Please design the closure for the damping valve in a shock absorber's light-alloy head.

Depths are from the head's machined face. The hole is 25 mm in diameter and smooth to 4.5 mm, then tapped M24 x 1 to 14 mm. Keep the part above 15 mm, because an oil port opens below. Inside sits a valve stem of 14.9 mm diameter. The part must centre it and hold its front face at 5.5 mm.

An adjusting needle comes out through the middle. Its knob is 7.9 mm in diameter and carries its own O-ring, which needs an 8 mm bore. Its 9.9 mm collar must not escape.

Oil reaches 3.2 MPa at 100 °C, with road spray outside. Damping pressure also pushes the stem outward with up to 2.1 kN. A dealer must be able to remove the part with a hand tool, tightening it again to 12 N m. Quantity: 20,000 a year.

This is a threaded plug that seals outside, centres the stem inside and lets the needle through. I turn it from C360 brass, which cuts freely and needs no plating. In salty spray, though, brass eats into the light alloy that it touches, so the rim goes in with waterproof grease, renewed whenever the part has been out.

The 24.9 mm rim fills the smooth bore. Behind it a groove of 22.6 mm root diameter and 2 mm width takes a 1.5 mm O-ring. The M24 x 1 thread runs on to 12 mm.

Pressure pushes with 3.2 MPa x 491 mm² = 1.6 kN, and the stem adds 2.1 kN. Tightening an oiled thread to 12 N m clamps the stem with about 5 kN besides. About 7.5 mm of thread is engaged, so even if all three add up to 8.7 kN, its shear stress is only some 32 MPa.

From the inner end a 15 mm bore runs up to a floor at 5.5 mm, which bears on the stem. The 8 mm hole through that floor passes the knob but stops the collar.

Two 3 mm holes on a 15 mm circle take a pin spanner. They are 3.5 mm deep, which leaves 2 mm of metal above the stem's bore.

CAD program (CadQuery, mm):

```python
"""Adjuster cap."""

import cadquery as cq

SLIP = 0.1
EDGE = 0.5
GLAND = {1.5: (1.2, 2), 2: (1.6, 2.65), 2.5: (2, 3.15)}  # O-ring cord: depth and width of its groove
ADJUSTER_D = 25
PIN_D = 3
PIN_R = 7.5
PIN_DEPTH = 3.5
KNOB_D = 8
ADJUSTER_THREAD = (24, 1)
ADJUSTER_L = 12
ADJUSTER_FLOOR = 5.5
ADJUSTER_RING_Z = 2
STEM_D = 15


def gland(sealed_d, start, cord):
    """An O-ring's groove in a piece that stands in a bore of sealed_d: root diameter, start, width."""
    return sealed_d - 2 * GLAND[cord][0], start, GLAND[cord][1]


root_d, groove_z, groove_w = gland(ADJUSTER_D, ADJUSTER_RING_Z, 1.5)

body = (
    cq.Workplane("XY")
    .circle((ADJUSTER_D - SLIP) / 2)
    .extrude(ADJUSTER_RING_Z)
    .faces("<Z")
    .edges()
    .chamfer(EDGE)
    .faces(">Z")
    .workplane()
    .circle(root_d / 2)
    .extrude(groove_w)
    .faces(">Z")
    .workplane()
    .circle(ADJUSTER_THREAD[0] / 2)
    .extrude(ADJUSTER_L - groove_z - groove_w)
    .faces(">Z")
    .edges()
    .chamfer(EDGE)
    .faces(">Z")
    .workplane()
    .cboreHole(KNOB_D, STEM_D, ADJUSTER_L - ADJUSTER_FLOOR)
)
body = body.edges("%CIRCLE").edges(cq.selectors.RadiusNthSelector(0)).edges(">Z").chamfer(EDGE)

# for a pin spanner
pins = cq.Workplane("XY").polarArray(PIN_R, 0, 360, 2).circle(PIN_D / 2).extrude(PIN_DEPTH)

result = body.cut(pins)
```
